The deck of a remote-controlled mower is a tray folded from 4 mm mild steel, open underneath. When the mower stands on two opposite wheels, about 200 N m tries to twist it. Design a cross tie that fits under the top sheet and joins both side walls.

Datum: the middle of the top sheet's underside. The walls' inner faces lie 266 mm to the left and right. The bends between sheet and walls have an inner radius of 4 mm. One tie goes 270 mm ahead of the datum and one 315 mm behind it. At the front one, spinning bolt ends pass 69 mm below the sheet, and wet clippings are thrown at it. Both get wet. We need 1,200 a year, two to a mower.

An open tray twists by letting its walls lean in opposite directions, so the tie has to hold both walls square to the top. I use S235 box tube, 40 x 20 x 2 mm, which welds to the deck and needs no tooling: it is sawn to length. The 40 mm side lies against the sheet and gives two long edges to weld. The 20 mm height leaves 49 mm above the spinning bolts.

The length is 531 mm, which leaves 0.5 mm at each wall for the weld. A square end would foul the deck's bends, so both upper ends get a 4 mm bevel, which clears the 4 mm radius by about 1.5 mm.

The part in build123d (millimetres):

```python
"""Stiffener, the cross tie: x runs across the deck and z up. The origin is the tube's middle, 10 mm below the sheet's underside."""

import math
from build123d import *

DECK_W = 540
DECK_T = 4
WELD_GAP = 0.5  # from each end of the tie to the deck's wall
STIFFENER = (40, 20, 2)
STIFFENER_L = DECK_W - 2 * (DECK_T + WELD_GAP)
CUT = Mode.SUBTRACT


def across(axis, at=0):
    """The sketch plane square to an axis: (y, z) for x, (x, z) for y, (x, y) for z."""
    return {"x": Plane.YZ.offset(at), "y": Plane.XZ.offset(-at), "z": Plane.XY.offset(at)}[axis]


def prism(sketch, axis, a, b, mode=Mode.ADD, taper=0):
    """Extrudes a sketch along an axis from a to b."""
    way = Vector(*(float(axis == k) for k in "xyz")) * math.copysign(1, b - a)
    faces = [face if face.normal_at().dot(way) > 0 else -face for face in (across(axis, a) * sketch).faces()]
    extrude(faces, abs(b - a), dir=way, taper=taper, mode=mode)


def polygon(points, radius=0):
    with BuildSketch() as sketch:
        Polygon(*points)
        if radius:
            fillet(sketch.vertices(), radius)
    return sketch.sketch


def box(u, v, radius=0):
    return polygon([(u[0], v[0]), (u[1], v[0]), (u[1], v[1]), (u[0], v[1])], radius)


def both(size, middle=0):
    return (middle - size / 2, middle + size / 2)


w, h, wall = STIFFENER
with BuildPart() as tube:
    prism(box(both(w), both(h), 2 * wall), "x", *both(STIFFENER_L))
    prism(box(both(w - 2 * wall), both(h - 2 * wall), wall), "x", *both(STIFFENER_L), CUT)
    for s in (-1, 1):  # clear of the deck's bends
        end = s * STIFFENER_L / 2
        prism(polygon([(end, h / 2 - DECK_T), (end, h / 2), (end - s * DECK_T, h / 2)]), "y", *both(w), CUT)

result = tube.part
```
